We need the female contact of a 35 A solar plug, 60,000 a year. Positions count from the back of the housing's collar, positive toward the cable.

A 4.0 ± 0.05 pin comes in from the front. When home, its tip is at −27.5 and its full diameter starts at −28.9; play can draw it back by 0.8 in all. It should wipe for at least 2 mm and be pressed firmly at several points.

The housing has a stop lip up to −32.8, then a bore of 5.4 that widens rearward to 5.7 at −15.5, and a room of 6.7 up to −5. A neck of 5.4 runs from −5 to −2, with a 45° funnel behind it. You enter through that neck from behind, must lock in front of it against 40 N, and must not slide too far forward.

The cable has 6 mm² of fine strands, bare up to x = 9, in a space 8.0 across. Up to 105 °C.

Spring, conductor and crimp in one piece call for a copper alloy that is both strong and conductive. Aged CuCr1Zr strip, 0.5 thick with 480 MPa yield, is stamped, rolled to a 5.2 tube and tinned.

The front is slit into nine leaves, 1.16 wide, with a free bore of 3.6 and a flared mouth. The pin bends each by 0.2 over 7.4 mm: 2.2 N and 340 MPa. They touch at −31.9, so the wipe is 3.0 mm, or 2.2 with all play taken up.

Two lances, 13.5 long, fold through the neck and spring out 0.5 beyond it. Their length just keeps them elastic. With their tips in the neck they bear 1.5 × 125,000 × 0.5 × 0.5 / 13.5² = 257 MPa, but more on the way there: 4.5 from the foot they stand 0.1 proud of the neck, which makes 1.5 × 125,000 × 0.5 × 0.1 / 4.5² = 463 MPa, close under the yield of 480.

Behind the neck the tube opens into a trough, whose tall walls stop in the funnel. The B-crimp, 4 wide and 6 long, presses the strands from 6 to 4.9 mm².

CAD program (build123d, mm):

```python
"""Socket contact."""

from math import degrees, pi
from build123d import *

EDGE = 0.3
NECK_BACK = -2
FEMALE_NECK = -5
SHOULDER_X = -15
NOSE_L = 22.5
NOSE_X = SHOULDER_X - NOSE_L
LIP_L = 4.7
STRIP_T, SEAM_W, SOCKET_D = 0.5, 0.3, 5.2
LEAVES, LEAF_GAP = 9, 0.48  # the tube is slit at its front, into springs
SOCKET_MOUTH, LEAF_L, LEAF_DROP, CREST_L, FLARE = NOSE_X + LIP_L + EDGE, 7.5, 0.3, 0.6, 0.12  # free bore 3.6: a pin bends each leaf 0.2, with 2.2 N
LANCE_L, LANCE_RISE, LANCE_PLAY = 13.5, 0.6, 0.2  # the lances bear the mating force; the gland bears a pull on the cable
TUBE_END, STOP_X, WALL_H, WALL_LEAN = NECK_BACK + 0.2, NECK_BACK + 0.7, 2, 90 - 2 * 360 / LEAVES  # the trough's walls stop in the housing's funnel
CRIMP_X = 2
CRIMP_END = 8
CRIMP_W, CRIMP_SIDE, CRIMP_TUCK = 4, 0.35, 0.5  # a B-crimp, closed to 4.9 mm2 on the 6 mm2 core
ON_TOP = (Align.MIN, Align.CENTER, Align.MIN)


def leaf_w(d):
    return pi * (d - STRIP_T) / LEAVES - LEAF_GAP


def contact_tube(d, neck, leaf, width):
    """A rolled tube with its seam on top; leaf: x and drop of a leaf's middle line, from tip to root, and its width."""
    r, root = (d - STRIP_T) / 2, leaf[-1][0] + STRIP_T
    with BuildPart() as part:
        with BuildSketch():
            with BuildLine():
                FilletPolyline(*[(x, r - drop) for x, drop in leaf], (TUBE_END, r), radius=1.5 * STRIP_T)
            trace(line_width=STRIP_T)
        revolve(axis=Axis.X)
        with BuildSketch(Plane.YZ.offset(root)):  # all but the leaves
            Circle(d)
            with PolarLocations(r, LEAVES, start_angle=-90):
                Rectangle(4 * STRIP_T, width, mode=Mode.SUBTRACT)
        extrude(amount=-2 * LEAF_L, mode=Mode.SUBTRACT)
        tip, foot = neck - LANCE_PLAY, neck - LANCE_PLAY - LANCE_L
        with BuildSketch(Plane.YZ.offset(foot)):  # the lances' window
            half = 540 / LEAVES - degrees(leaf_w(d) / 2 / r)
            Polygon((0, 0), *[Vector(0, d).rotate(Axis.Z, angle) for angle in (-half, 0, half)], align=None)
        extrude(amount=LANCE_L + STRIP_T, mode=Mode.SUBTRACT)
        for side in (1, -1):  # a straight lance on each side of the seam
            with BuildSketch(Rot(X=90 - side * 180 / LEAVES) * Pos(Z=-side * leaf_w(d) / 2)):
                Polygon((foot, d / 2 - STRIP_T), (tip, d / 2 - STRIP_T + LANCE_RISE), (tip, d / 2 + LANCE_RISE), (foot, d / 2), align=None)
            extrude(amount=side * (leaf_w(d) + (LEAF_GAP - SEAM_W) / 2))
        with Locations((root, 0, 0)):
            Box(TUBE_END - root, SEAM_W, d, align=ON_TOP, mode=Mode.SUBTRACT)
    return part.part


def trough(x, d, wall, lean=WALL_LEAN):
    """The open section at x: the tube's bottom, and two straight walls that lean out."""
    with BuildSketch(Plane.YZ.offset(x)) as section:
        with BuildLine():
            ends = []
            for r in (d / 2, d / 2 - STRIP_T):
                bottom = CenterArc((0, 0), r, 180 + lean, 180 - 2 * lean)
                ends.append([PolarLine(bottom @ end, wall, angle) @ 1 for end, angle in ((0, 90 + lean), (1, 90 - lean))])
            for pair in zip(*ends):
                Line(*pair)
        make_face()
    return section.sketch.face()


def crimp_section(inset):
    """The B-crimp from outside; a wall's thickness in, the strands that its two wings curl into."""
    with BuildSketch() as section:
        Circle(CRIMP_W / 2 - inset)
        split(bisect_by=Plane.XZ)
        Rectangle(CRIMP_W - 2 * inset, CRIMP_SIDE, align=(Align.CENTER, Align.MIN))
        with Locations((CRIMP_W / 4, CRIMP_SIDE), (-CRIMP_W / 4, CRIMP_SIDE)):
            Circle(CRIMP_W / 4 - inset)
        if inset:
            with Locations((0, CRIMP_SIDE)):
                Rectangle(2 * inset, 2 * CRIMP_TUCK, mode=Mode.SUBTRACT)
    return Plane.YZ.offset(CRIMP_X) * section.face()


def contact(d, neck, leaf, width):
    """The tube, a trough with full walls, and the closed crimp."""
    with BuildPart() as part:
        add(contact_tube(d, neck, leaf, width))
        extrude(trough(TUBE_END, d, leaf_w(d) / 2), STOP_X - TUBE_END, dir=(1, 0, 0))
        loft([trough(STOP_X, d, WALL_H), trough(CRIMP_X, CRIMP_W, WALL_H, lean=0)], ruled=True)
        extrude(crimp_section(0) - crimp_section(STRIP_T), CRIMP_END - CRIMP_X, dir=(1, 0, 0))
    return part.part


SOCKET = (SOCKET_D, FEMALE_NECK, [(SOCKET_MOUTH, LEAF_DROP - FLARE), (SOCKET_MOUTH + CREST_L, LEAF_DROP), (SOCKET_MOUTH + LEAF_L, 0)], leaf_w(SOCKET_D))

result = contact(*SOCKET)
```
